Please design the leaf that carries a relay's moving contact and 16 A. Zero is the mid-plane of its copper terminal, with negative x toward the fixed contact; heights are from the board.

The terminal is 0.3 thick; the leaf's root lies on the terminal's +x face, which backs it up to height 5.0. Two studs, 1.1 across and swelling to 1.2 as they are staked, stand at y ±2.3, height 3.6. From 5 to 6, tabs 7.7 apart flank the leaf. A moulded rib 1.6 wide stands against the terminal's middle up to 4.2.

A slider touches at x -0.6, height 15.9, and pushes 0.8 toward negative x with up to 1.1 N. Its 1.1 nose passes through the leaf at 16.15. The contact rivet has a 1.5 shank at 21.6, which swells to 1.6 as it is set; its seat on the leaf belongs at x -0.65. It closes with 0.35 N. The roof is at 24.45. Life is 100,000 cycles, at 5,000,000 relays a year.

The leaf must be both spring and conductor. Bronze C50715, spring hard, has 35 % of copper's conductivity and stays elastic. It is stamped 0.15 mm thick and 7.4 mm wide, as wide as the tabs allow with 0.15 mm a side.

From its root at 5.0, the push acts at 10.9 mm and the contact sits at 16.6 mm, so the contact moves further than the slider. Root stress is (1.1 × 10.9 - 0.35 × 16.6) / (7.4 × 0.15² / 6) ≈ 220 MPa. At 16 A the leaf's 0.74 milliohms make 0.19 W.

A 19° crank between 5.3 and 8.3 carries the leaf across the terminal's plane to the contact's position, and gives the line a place to adjust it by bending. Bends have 0.3 mm inside radii. The foot is notched round the rib, and a 1.4 mm hole takes the nose with 0.15 mm a side.

The part in CadQuery (millimetres):

```python
"""Moving blade. Origin on the board, in the middle of the terminal's thickness and width."""

from math import cos, radians, sin, tan
import cadquery as cq

WIDTH = 13  # this and every other size across the relay (_W, _Y)
CRUSH_R = 0.8
PIN_T = 0.3
SLOT_RIB_Z = 4.2
MOVING_T, MOVING_R, MOVING_W, MOVING_LEAN = 0.15, 0.3, 7.4, 1
MOVING_FOOT_Z = 2.2
TERMINAL_STUD_Y = 2.3
TERMINAL_STUD_Z = 3.6
TERMINAL_STUD = dict(blank_d=1.1, d=1.2, upset_d=1.6, upset_h=0.1)
BLADE_Z = 24.1
BLADE_CHAMFER, CONTACT_Z = 0.4, 21.6
RIVET_D = 1.6
NOSE_Z = 16.15
EYE_D = 1.4
BLADE_CORNER = 0.15


def climb(start, *legs):
    """Middle line (x, z) of an upright strip; each leg is its lean toward +x and the height where it ends."""
    path = [start]
    for lean, top in legs:
        x, z = path[-1]
        path.append((x + (top - z) * tan(radians(lean)), top))
    return path


def leaf_edge(width, root):
    return [(width / 2, root), (width / 2, BLADE_Z - BLADE_CHAMFER), (width / 2 - BLADE_CHAMFER, BLADE_Z)]


MOVING_LEGS = [(0, 5.3), (-19, 8.3), (MOVING_LEAN, BLADE_Z)]
MOVING_PATH = climb(((PIN_T + MOVING_T) / 2, MOVING_FOOT_Z), *MOVING_LEGS)
MOVING_HALF = [(CRUSH_R, SLOT_RIB_Z), (CRUSH_R, MOVING_FOOT_Z), *leaf_edge(MOVING_W, MOVING_FOOT_Z)]  # astride the slot's rib


def flank(path, legs, offset):
    """One side of a strip, offset toward +x from its middle line, with sharp bends."""
    leans = [radians(lean) for lean, _ in legs]
    points = []
    for (x, z), below, above in zip(path, leans[:1] + leans, leans + leans[-1:]):
        mean = (below + above) / 2
        reach = offset / cos((above - below) / 2)
        points.append((x + reach * cos(mean), z - reach * sin(mean)))
    return points


def bends(*points):
    """Selector of the two edges across the strip at these (x, z)."""
    first, second = [cq.selectors.NearestToPointSelector((x, 0, z)) for x, z in points]
    return first + second


# Strip, bent along its middle line
back = flank(MOVING_PATH, MOVING_LEGS, -MOVING_T / 2)
front = flank(MOVING_PATH, MOVING_LEGS, MOVING_T / 2)
strip = (
    cq.Workplane("XZ")
    .polyline(back + front[::-1])
    .close()
    .extrude(WIDTH / 2, both=True)
    .edges(bends(back[1], front[2]))
    .fillet(MOVING_R)
    .edges(bends(front[1], back[2]))
    .fillet(MOVING_R + MOVING_T)
)

# Outline of the upright strip, with rounded corners
outline = (
    cq.Workplane("YZ")
    .polyline(MOVING_HALF + [(-y, z) for y, z in reversed(MOVING_HALF)])
    .close()
    .extrude(3, both=True)
    .edges("|X")
    .fillet(BLADE_CORNER)
)

# Holes square to the leaning leaf, for the contact rivet and the eye
lean = radians(MOVING_LEAN)
leaf = cq.Plane(origin=(MOVING_PATH[-1][0], 0, BLADE_Z), xDir=(0, 1, 0), normal=(cos(lean), 0, -sin(lean)))
leaf_holes = (
    cq.Workplane(leaf)
    .moveTo(0, CONTACT_Z - BLADE_Z)
    .circle(RIVET_D / 2)
    .moveTo(0, NOSE_Z - BLADE_Z)
    .circle(EYE_D / 2)
    .extrude(1, both=True)
)

stud_holes = (
    cq.Workplane("YZ")
    .pushPoints([(-TERMINAL_STUD_Y, TERMINAL_STUD_Z), (TERMINAL_STUD_Y, TERMINAL_STUD_Z)])
    .circle(TERMINAL_STUD["d"] / 2)
    .extrude(1)
)

result = strip.intersect(outline).cut(leaf_holes).cut(stud_holes)
```
